- Front access panel of a fan-cooled RF box. It comes off without tools and leaves no loose screws.
- x runs from the centre line and z up from the chamber plate, in mm.
- Seat: a flat frame 220 wide over the cover, whose top is at z = 140. M4 threads at (-73, 132), (0, 132), (73, 132), (-102, 90), (102, 90), (-102, 30), (102, 10).
- Fan behind, guard in front: both 119.5 square, centred on (-14.5, 63.5), with M4 screws on a 104.8 square. The fan's bore is 115 and it weighs 185 g. A separate screen stops RF.
- Exhaust duct in front and the fan shield's spacers behind share M3 screws at (-81.5, 92), (52.5, 110), (-81.5, 18), (52.5, 36).
- Interlock plunger, 5 in diameter, bears on the rear face at (80, 70).
- RF gasket, 184 long and 3 square, lies along the bottom of the rear face.
- Room air, 10 to 40 °C; 200 a year.

A flat panel is enough, because everything mounts on its two faces and the frame behind it is flat. It is laser-cut from 2 mm 5052-H32 and given a clear conversion coat, so that it conducts to the frame and the gasket.

It measures 220 x 139. The lower edge is at z = 0.5, so the panel does not catch on the chamber plate.

The air opening is 114 across, only 0.5 mm inside the fan's bore all round, so it hardly throttles the flow. It leaves a 6 mm strip of metal below it, whose rear face carries the gasket.

The seven screws stay with the door in press-in ferrules. Their 6.4 mm seats are drilled and reamed, since a press fit needs a closer hole than the laser leaves. The fan has 4.5 mm clearance holes, and the screws of duct and spacers have 3.4 mm.

Where the plunger bears, the panel is solid: the nearest hole edge is more than 25 mm away.

The part in build123d (millimetres):

```python
"""Door, drawn lying flat: y is the height above the chamber plate, and the rear face is at z = 0."""

from build123d import *

WIDTH = 220
HEIGHT = 140
SHEET = 2
GAP = 0.5  # the panel stops this far short of the chamber plate and of the cover's top
SIDE = WIDTH / 2
M3_CLEAR = 3.4
M4_CLEAR = 4.5
FAN_PITCH = 104.8
DOOR_FAN = (-14.5, 63.5)
VENT = 114
THUMB_EDGE = 8
THUMB_HOLE = 6.4
THUMBSCREWS = [(x, HEIGHT - THUMB_EDGE) for x in (-73, 0, 73)]
THUMBSCREWS += [(s * (SIDE - THUMB_EDGE), z) for s, z in ((-1, 90), (1, 90), (-1, 30), (1, 10))]
DUCT_SCREWS = [(DOOR_FAN[0] + s * 67, z) for s, z in ((-1, 92), (1, 110), (-1, 18), (1, 36))]


def square(centre, pitch):
    return [(centre[0] + s * pitch / 2, centre[1] + t * pitch / 2) for t in (-1, 1) for s in (-1, 1)]


with BuildPart() as door:
    with BuildSketch():
        with Locations((0, HEIGHT / 2)):
            RectangleRounded(WIDTH, HEIGHT - 2 * GAP, 2)
        for centres, diameter in (([DOOR_FAN], VENT), (square(DOOR_FAN, FAN_PITCH), M4_CLEAR),
                                  (THUMBSCREWS, THUMB_HOLE), (DUCT_SCREWS, M3_CLEAR)):
            with Locations(*centres):
                Circle(diameter / 2, mode=Mode.SUBTRACT)
    extrude(amount=SHEET)

result = door.part
```
